- Clamps a sliding jaw to an arm. Slackening its nut frees the jaw to slide.
- Datum: z = 0 is the jaw's outer face, where another jaw lies flat when folded. Nothing may project below it.
- Stack: sliding jaw to z = 3, arm to 5, fixed jaw to 8, washer to 10, then an M8 nut 6.8 mm high.
- It moves with the sliding jaw, whose opening can be shaped to suit, and runs in slots 8.3 mm wide in the arm and fixed jaw.
- Nut torque 14 N m, a pull of about 8.75 kN. Only the nut's side offers a spanner anything to grip.
- Between z = 3 and 4.5, a neighbour may push sideways on it with 0.76 kN.
- Must stay in the jaw while the nut is off.
- Damp vans; 8,000 a year.

Nothing may stand out at the back for a spanner to grip, so the stud has to hold itself against 14 N m. A hexagon neck, 8.1 mm across flats, keys into the sliding jaw and still runs in the 8.3 mm slots. Its flats also give the sideways push a broad seat.

The head is a flat disc, 10.5 mm across and 1.6 mm high. It sits 0.1 mm under the jaw's face in a counterbore. Retaining compound keeps the stud in place while the nut is off.

The neck ends 7.5 mm from the head's face, or z = 7.6. That is 0.4 mm short of the 8 mm stack, so the washer squeezes the plates and doesn't land on the neck. At 18 mm long, the M8 thread shows 1.3 mm beyond the nut.

At 8,000 a year, cold heading forms head and hexagon in the die, and the thread is rolled. The steel is 23MnB4, hardened to class 10.9 and zinc plated. The pull of 8.75 kN on 36.6 mm² is 240 MPa.

The model, in OpenSCAD:

```openscad
// Stud. Its flat head lies sunk in the sliding jaw and takes the nut's pull; the neck takes the
// nut's torque. Here z = 0 is the head's outer face, which lies at z = 0.1 in the brief.

$fn = 96;

STUD_D = 8;
STUD_L = 18;
STUD_POINT = 0.7;
STUD_HEAD = 10.5;  // wide enough to bear on its own, as hardened sheet can't be clinched
STUD_HEAD_H = 1.6;
STUD_AF = 8.1;  // a hexagon neck keys it in the sliding jaw and runs in the slots
STUD_NECK = 7.5;

corner_r = STUD_AF / 2 / cos(30);

module stud() {
    rotate_extrude()
        polygon([
            [0, 0],
            [STUD_D / 2, 0],
            [STUD_D / 2, STUD_L - STUD_POINT],
            [STUD_D / 2 - STUD_POINT, STUD_L],
            [0, STUD_L]
        ]);
}

module neck() {
    cylinder(r = corner_r, h = STUD_NECK, $fn = 6);
}

module head() {
    cylinder(d = STUD_HEAD, h = STUD_HEAD_H);
}

union() {
    stud();
    neck();
    head();
}
```
